Design the sliding lining between a forklift's fork arm and its guide tube. The arm is 47.6 mm deep and 54 mm high; the tube's bore is 57.15 × 63.5 mm with 4.8 mm corner radii, and a 32 mm slot in its front wall lets the arm's neck through. Shims 45 mm wide, peeled to between 1 and 4 mm, go behind, over and under the lining to take up the raw tube. It has 993.65 mm of length between its end stops. At full reach 455 mm of the arm is still inside, and the fork's load pulls an upper arm forward, or pushes a lower one back, with 15 kN, 165 mm outside the mouth. It runs dry, indoors.

Dry sliding on a steel bar suits acetal. The section is a C, open by 32 mm at the front like the tube, with 0.25 mm of play on each side of the arm.

The front lips are 4.5 mm thick and lie directly on the tube's front wall. They take the forward pull. The steel arm bends far more than the acetal gives, so it bears hardest at the mouth: with 0.5 mm of play in all, it meets the opposite wall only about 370 mm further in, so the mouth carries 22 kN from an arm that slopes by 0.0047, and acetal of 2.8 GPa would be pressed there with about 1700 N/mm over 22 mm of lip, or 77 MPa. On a lower arm the back wall, 2 mm thick in its bed, takes about 3500 N/mm over its 45 mm shim, or 78 MPa. Acetal lastingly bears about 20 MPa, so it would be crushed at the mouth, at nearly four times what it can take. The first 150 mm from the mouth are therefore left to a mouth piece, which is asked of the guide tube's designer as a part of its own: the same section, milled in an upper and a lower half from polyester fabric laminate with PTFE. It is about as stiff as acetal, so it is pressed as hard, but it runs dry and has a compressive strength near 300 MPa across its layers, 3.8 times the pressure. Along them it has only about 90 MPa, so the layers must lie parallel to the tube's front wall. When the forks close, the arm's square outer end goes 325 mm into the tube; so that it doesn't catch on its way out, the mouth piece's inner end needs a 1 mm chamfer all round the inside. The other three walls are 2.5 mm thick, and each has a bed 0.5 mm deep that keeps its shim from wandering. The corners are chamfered, 4 mm in front and 2 mm behind, to clear the tube's radii. Since the section is constant, the acetal is extruded and sawn to length. A metre of acetal outgrows the steel by about 0.1 mm per °C, so with only 0.5 mm of room at its end, 5 °C of warming would jam it between its stops. The acetal is 840 mm long, which with the 150 mm mouth piece leaves 3.65 mm, enough for about 40 °C. The model below is the acetal alone.

The part in build123d (millimetres):

```python
"""Liner."""

from build123d import *

X, Y, Z = Vector(1, 0, 0), Vector(0, 1, 0), Vector(0, 0, 1)
HALF_INCH = 12.7
BACK_HALF = 620
TUBE_D = 76.2
TUBE_WALL = 9.525
TUBE_SLOT = 32
GUIDE_L = 1000
TUBE_JOINT = BACK_HALF - GUIDE_L
LINER_WALL, LINER_PLAY, LINER_CORNERS, LINER_Y = 2.5, 0.25, (4, 2), (TUBE_JOINT + HALF_INCH / 2, BACK_HALF - 0.5)  # the corners' chamfers, at the front and at the back
ACETAL_L = 840  # leaves room at the mouth for a separate piece of laminate, 150 long, and for warming
GUIDE_SHIM_W = 45
SHIM_BED = 0.5
ARM_H = 53.975
ARM_D = 47.625
LINER_BACK, LINER_TOP = (size / 2 + LINER_PLAY + LINER_WALL for size in (ARM_D, ARM_H))


def outline(*points):
    """A face through the points; a third number rounds that corner."""
    with BuildSketch() as sketch:
        Polygon(*[p[:2] for p in points], align=None)
        for u, v, radius in (p for p in points if len(p) == 3):
            fillet(sketch.vertices().sort_by_distance((u, v, 0))[0], radius)
    return sketch.sketch


def mirrored(*points):
    """The points of half an outline, and their images across u = 0."""
    return [*points, *[(-p[0], *p[1:]) for p in points[::-1] if p[0]]]


def slab(axis, start, end, section, mode=Mode.ADD, frame=Location()):
    """Extrudes a section, drawn in the other two axes, from start to end along x, y or z."""
    plane = {"x": Plane.YZ.offset(start), "y": Plane.XZ.offset(-start), "z": Plane.XY.offset(start)}[axis]
    way = (frame * Pos({"x": X, "y": Y, "z": Z}[axis] * (end - start))).position - frame.position
    extrude(frame * plane.location * section, amount=way.length, dir=way.normalized(), mode=mode)


def liner_section():
    """x and z round the liner, whose lips lie on the tube's front wall; its other three sides have a bed for a shim, and its corners are cut to clear the tube's."""
    front, inner_d, inner_h, (a, b) = TUBE_WALL - TUBE_D / 2, ARM_D / 2 + LINER_PLAY, ARM_H / 2 + LINER_PLAY, LINER_CORNERS
    bed = GUIDE_SHIM_W / 2 + 0.1
    half = [(LINER_BACK - SHIM_BED, bed), (LINER_BACK, bed), (LINER_BACK, LINER_TOP - b), (LINER_BACK - b, LINER_TOP), *mirrored((bed, LINER_TOP), (bed, LINER_TOP - SHIM_BED)),
            (front + a, LINER_TOP), (front, LINER_TOP - a), (front, TUBE_SLOT / 2), (-inner_d, TUBE_SLOT / 2), (-inner_d, inner_h), (inner_d, inner_h)]
    return [*half, *((x, -z) for x, z in half[::-1])]


with BuildPart() as liner:
    slab("y", LINER_Y[0], LINER_Y[0] + ACETAL_L, outline(*liner_section()))

result = liner.part
```
